- Closes the underside of a palm-sized servo against dust and splashes. Datum: middle of the seam face, y lengthways.
- Shell above: outline 40.2 x 20.2 mm; its room at the seam is 17.47 mm wide and 37.47 long, with cut corners.
- Circuit board: 16.8 mm wide, 0.8 mm thick, underside 0.6 above the seam, to be held up at its edge. Parts face down, and solder tags reach 0.9 below it.
- Four 2 mm screws at x = ±7.8, y = ±17.8, heads 3.4 across and 1.1 high, 100 N each. Heads must not stand proud.
- Sealing cord, 0.6 mm thick, between room and screws.
- Cable relief at one end: flange 6.8 wide on the seam; foot 5.4 wide, 1.2 deep, outer face at y = 17.8.
- Room below the seam: 3 mm.
- Fitted by hand; 30,000 a year.

The cover must locate, seal and carry the board in very little height, so one lip does most of the work. It is 17.4 mm wide, which leaves 0.03 mm a side in the shell's room, and stands 0.6 mm high so that the board rests on it. Outside it runs a groove 0.8 mm wide and 0.45 deep, which squeezes the cord by 25%.

Injection moulding in PA6-GF30 gives these details in one shot, with 4 degrees of draft outside. The floor is 1.2 mm thick and leaves 2.4 mm under the board, but only 2 mm over the dome that backs the dimple.

Corner recesses 1.2 mm deep sink the screw heads by 0.1 mm. Under each head, 100 N on 5.5 mm² is 18 MPa.

The lip has a 7 mm gap for the relief at both ends, so the cover cannot be fitted wrongly. The underside also has a small dimple with a pip and a shallow sunk panel.

CAD program (build123d, mm):

```python
"""Bottom cover, seam upward. The origin lies at the underside, 3 mm below the seam face and 10 mm from its middle toward +y."""

import math
from build123d import *

CASE_L = 40
CASE_W = 20
CORNER_R = 1.5
END_Y = 10
MID_Y, NOSE_Y = END_Y - CASE_L / 2, END_Y - CASE_L
LOWER_SEAM, UPPER_SEAM, SEAM_EDGE = 3, 23.5, 0.1
WAIST_Z = (LOWER_SEAM + UPPER_SEAM) / 2  # the case has its size here, and its draft runs both ways
DRAFT = 0.55
COVER_DRAFT = 4
LEAD_IN, ROOT_R = 0.3, 0.4
SCREW_X, SCREW_Y = 7.8, 17.8  # from the middle of the case
SCREW_HOLE = 2.15
COVER_EDGE, RECESS_R, RECESS_DEPTH = 1, 2.1, 1.2
DIMPLE_D, DIMPLE_DEPTH, DIMPLE_Y, PIP_D = 3, 0.4, -4.5, 1.2
PANEL_W, PANEL_X, PANEL_Y, PANEL_DEPTH = 2.6, -7, (-11.3, 3.8), 0.2
COVER_FLOOR, LIP_T, LIP_H = 1.2, 0.9, 0.6
LIP = 8.7
BAY_ROUND = 7.3
GROOVE_W = 0.8
GROOVE_DEPTH = 0.45
BACKLASH = 0.01
THIN_BACKLASH = 0.05
PINION_2, WHEEL_3 = (0.4, 10, 0.4, BACKLASH), (0.4, 35, -0.4, THIN_BACKLASH)
PINION_3, OUTPUT_WHEEL = (0.5, 12, 0.3, THIN_BACKLASH), (0.5, 32, -0.3, BACKLASH)
CENTRE_Y = -PINION_3[0] * (PINION_3[1] + OUTPUT_WHEEL[1]) / 2
FAR_Y = CENTRE_Y - PINION_2[0] * (PINION_2[1] + WHEEL_3[1]) / 2
EDGE = 0.1
RELIEF_INNER = (6.8, 4.9)
UP = (Align.CENTER, Align.CENTER, Align.MIN)
SCREWS = [(sx * SCREW_X, MID_Y + sy * SCREW_Y) for sy in (1, -1) for sx in (1, -1)]


def lean(height, angle=DRAFT):
    """What a drafted wall gives away over a height."""
    return height * math.tan(math.radians(angle))


def slab(z, width, ends, radius):
    """A rounded rectangle on the centre line, between two values of y."""
    with BuildSketch(Plane.XY.offset(z)) as plan:
        with Locations((0, sum(ends) / 2)):
            RectangleRounded(width, ends[1] - ends[0], radius)
    return plan.sketch


def case_outline(z, inset):
    return slab(z, CASE_W - 2 * inset, (NOSE_Y + inset, END_Y - inset), CORNER_R - inset)


def bay(z, half):
    """The sealed room in plan: half an octagon round the output and half round the motor, inside the case screws."""
    with BuildSketch(Plane.XY.offset(z)) as plan:
        with Locations((0, FAR_Y / 2)):
            Rectangle(2 * half, 2 * half - FAR_Y)
        chamfer(plan.vertices(), half * (2 - math.sqrt(2)))
        fillet(plan.vertices(), half - BAY_ROUND)
    return plan.sketch


with BuildPart() as part:
    extrude(case_outline(LOWER_SEAM, lean(LOWER_SEAM - WAIST_Z)), -LOWER_SEAM, taper=COVER_DRAFT)
    fillet(part.edges().group_by(Axis.Z)[0], COVER_EDGE)
    chamfer(part.edges().group_by(Axis.Z)[-1], SEAM_EDGE)
    # Seal groove and locating lip, on which the board lies
    extrude(bay(LOWER_SEAM, LIP + GROOVE_W), -GROOVE_DEPTH, mode=Mode.SUBTRACT)
    extrude(bay(LOWER_SEAM - GROOVE_DEPTH, LIP), GROOVE_DEPTH + LIP_H)
    chamfer(part.edges().group_by(Axis.Z)[-1], LEAD_IN, LEAD_IN / 2)
    extrude(bay(LOWER_SEAM + LIP_H, LIP - LIP_T), COVER_FLOOR - LOWER_SEAM - LIP_H, taper=DRAFT, mode=Mode.SUBTRACT)
    fillet(part.edges().filter_by_position(Axis.Z, COVER_FLOOR - EDGE / 2, COVER_FLOOR + EDGE / 2), ROOT_R)
    # The lip has a gap for the cable relief at each end, so that the cover fits either way round
    with Locations((0, MID_Y, LOWER_SEAM)):
        Box(RELIEF_INNER[0] + 2 * EDGE, CASE_L, LIP_H, align=UP, mode=Mode.SUBTRACT)
    # Corner recesses for the screw heads
    with BuildSketch():
        with Locations((0, MID_Y)):
            with GridLocations(2 * (SCREW_X + RECESS_R), 2 * (SCREW_Y + RECESS_R), 2, 2):
                RectangleRounded(4 * RECESS_R, 4 * RECESS_R, RECESS_R)
    extrude(amount=RECESS_DEPTH, mode=Mode.SUBTRACT)
    with Locations(*SCREWS):
        Hole(SCREW_HOLE / 2)
    # Sunk panel along one edge
    with Locations((PANEL_X, sum(PANEL_Y) / 2)):
        Box(PANEL_W, PANEL_Y[1] - PANEL_Y[0], PANEL_DEPTH, align=UP, mode=Mode.SUBTRACT)
    # Dimple with its pip, backed by a dome of the same depth
    with Locations((0, DIMPLE_Y, COVER_FLOOR)):
        Cone(DIMPLE_D / 2 + COVER_FLOOR, DIMPLE_D / 2, DIMPLE_DEPTH, align=UP)
    with Locations((0, DIMPLE_Y, 0)):
        Cone(DIMPLE_D / 2, DIMPLE_D / 2 - DIMPLE_DEPTH, DIMPLE_DEPTH, align=UP, mode=Mode.SUBTRACT)
        Cylinder(PIP_D / 2, DIMPLE_DEPTH, align=UP)

result = part.part
```
